Please design the body that joins motor and gear in a robot's elbow drive. Heights are from the gear's fixed ring, positive into the gear. That ring is 110 mm across with an 85 mm bore, 4 mm deep, and must be centred on the motor. The casting's shoulder is at −7 mm, with a 91 mm bore behind it. Twelve M5 screws on 100 mm, from 15°, clamp gear and your part to that shoulder and pass 353 N m. Until then two M3 screws on the same circle, at 90° and 270°, hold your part to the gear, with their heads sunk in its face on the casting. The motor shaft's front bearing, 42 mm across, sits from −9.5 to −2.5 and takes 430 N of thrust both ways. A 42 mm lip seal, 4 mm wide, keeps grease from the motor. The stator is 76 mm across; its laminations run from −17.5 to −45.5, with 5 mm winding heads, and the rotor's air gap is 0.5 mm. An end shield closes the motor at −55. Stator torque peaks near 4 N m, and its heat must reach the casting. 300 a year.

With an air gap of 0.5 mm, the part is about concentricity and heat. It is turned from 6061, which leads the stator's heat to the casting, and the gear pilot and bearing seat are cut in one chucking.

The pilot is 84.99 mm by 3.5 long. The flange fills the 7 mm between gear and casting. A face groove for an O-ring lies between pilot and bolt holes, so grease stays in.

The 42 mm bore takes bearing and lip seal. A 2 mm lip stops the bearing on the motor's side, and a snap ring groove holds it on the other, so it takes thrust both ways.

Behind, an 88 mm tube clears the casting by 1.5 mm all round. Its 76.06 mm bore leaves a thin bond line for the stator; 4 N m stresses that bond by under 0.02 MPa. The 6 mm wall is just enough for four M3 threads for the end shield.

The model, in FreeCAD:

```python
"""Medium motor carrier. Its z = 0 is the seam between the casting and the next link, 16 mm above the brief's zero: the gear's fixed ring starts at z = -16."""

import FreeCAD as App
import Part
from FreeCAD import Vector
from math import cos, radians, sin

PITCH = {2: 0.4, 2.5: 0.45, 3: 0.5, 4: 0.7, 5: 0.8, 6: 1, 8: 1.25, 10: 1.5}
CLEAR = {2: 2.4, 2.5: 2.9, 3: 3.4, 4: 4.5, 5: 5.5, 6: 6.6, 8: 9, 10: 11}
BEARING_W = 7
SNAP_GROOVE = 1
PILOT_L = 3.5
BOND = 0.06
REGISTER = 0.01

# Its z runs from the seam toward the driven link
size = 32
gear_d = 110
ring_pcd = 100
ring_l = 75
ring_m = 5  # threads of the fixed bolt circle
top = 59  # under the heads of the fixed screws
carrier_t = 7
carrier_d = 88
stator_d = 76
stack = 28
coil = 5
bearing_d = 42

bottom = top - ring_l
seat = bottom - carrier_t
flex_d = round(2.54 * size)
front_bearing = bottom - 2.5
shoulder = front_bearing - BEARING_W
snap_d = bearing_d + 1.2
wall = shoulder - 2
stack_top = wall - 1 - coil
coil_end = stack_top - stack - coil
rear_bearing = coil_end - 1
carrier_end = rear_bearing - PILOT_L
shield_pcd = (carrier_d + stator_d) / 2
register = flex_d + 4


def polar(r, angle):
    return r * cos(radians(angle)), r * sin(radians(angle))


def circle_of(pcd, count, start=0):
    return [polar(pcd / 2, start + 360 * k / count) for k in range(count)]


def drill(points, d, z, depth):
    """Cutters for a group of holes that run up from z."""
    return [Part.makeCylinder(d / 2, depth, Vector(x, y, z)) for x, y in points]


def turned(profile):
    """Revolves a profile of (diameter, z) about the z axis."""
    points = [Vector(d / 2, 0, z) for d, z in profile]
    section = Part.Face(Part.makePolygon(points + points[:1]))
    return section.revolve(Vector(0, 0, 0), Vector(0, 0, 1), 360)


def nose(d, z, way, c=0.5):
    """A chamfered outside corner; way is -1 if the metal lies below z."""
    return [(d - 2 * c, z), (d, z + way * c)]


def mouth(d, z, way, c=0.5):
    """The chamfered mouth of a bore."""
    return [(d + 2 * c, z), (d, z + way * c)]


ORING_GROOVE = (2, 1.15)
KEEPER_SUNK = 3.5

# Its pilot centres it in the gear. Pilot and the seat of the locating bearing are cut in one chucking.
pilot = register - REGISTER
rim = gear_d - 0.3
pilot_top = bottom + PILOT_L
lip = bearing_d - 4
stator_bore = stator_d + BOND

# Inside and outside of the O-ring's groove under a cup gear's circular spline.
groove_inside = register + 3
groove_outside = groove_inside + 2 * ORING_GROOVE[0]
groove_floor = bottom - ORING_GROOVE[1]

top_outside = nose(pilot, pilot_top, -1, 0.4) + [
    (pilot, bottom),
    (groove_inside, bottom),
    (groove_inside, groove_floor),
    (groove_outside, groove_floor),
    (groove_outside, bottom),
] + nose(rim, bottom, -1, 0.3) + [(rim, seat)]
top_bore = mouth(bearing_d, pilot_top, -1) + [
    (bearing_d, front_bearing + SNAP_GROOVE),
    (snap_d, front_bearing + SNAP_GROOVE),
    (snap_d, front_bearing),
    (bearing_d, front_bearing),
    (bearing_d, shoulder),
]
bottom_outside = nose(carrier_d, carrier_end, 1, 0.3) + [(carrier_d, seat)]
bottom_bore = mouth(stator_bore, carrier_end, 1, 0.3) + [
    (stator_bore, stack_top),
    (stator_d - 1.5, stack_top),
    (stator_d - 1.5, wall),
    (lip, wall),
    (lip, shoulder),
]
carrier = turned(top_outside + bottom_outside[::-1] + bottom_bore + top_bore[::-1])

ring_points = circle_of(ring_pcd, 12, 15)
gear_keeper_points = circle_of(ring_pcd, 2, 90)
shield_points = circle_of(shield_pcd, 4, 45)

carrier_holes = drill(ring_points, CLEAR[ring_m], seat, carrier_t)
carrier_holes += drill(gear_keeper_points, CLEAR[3], seat, carrier_t)
carrier_holes += drill(gear_keeper_points, 6, seat, KEEPER_SUNK)
carrier_holes += drill(shield_points, 3, carrier_end, 7)
carrier_holes += drill(shield_points, 3 - PITCH[3], carrier_end, 7 + 3 * PITCH[3])

for hole in carrier_holes:
    carrier = carrier.cut(hole)

result = carrier
Part.show(result)
```
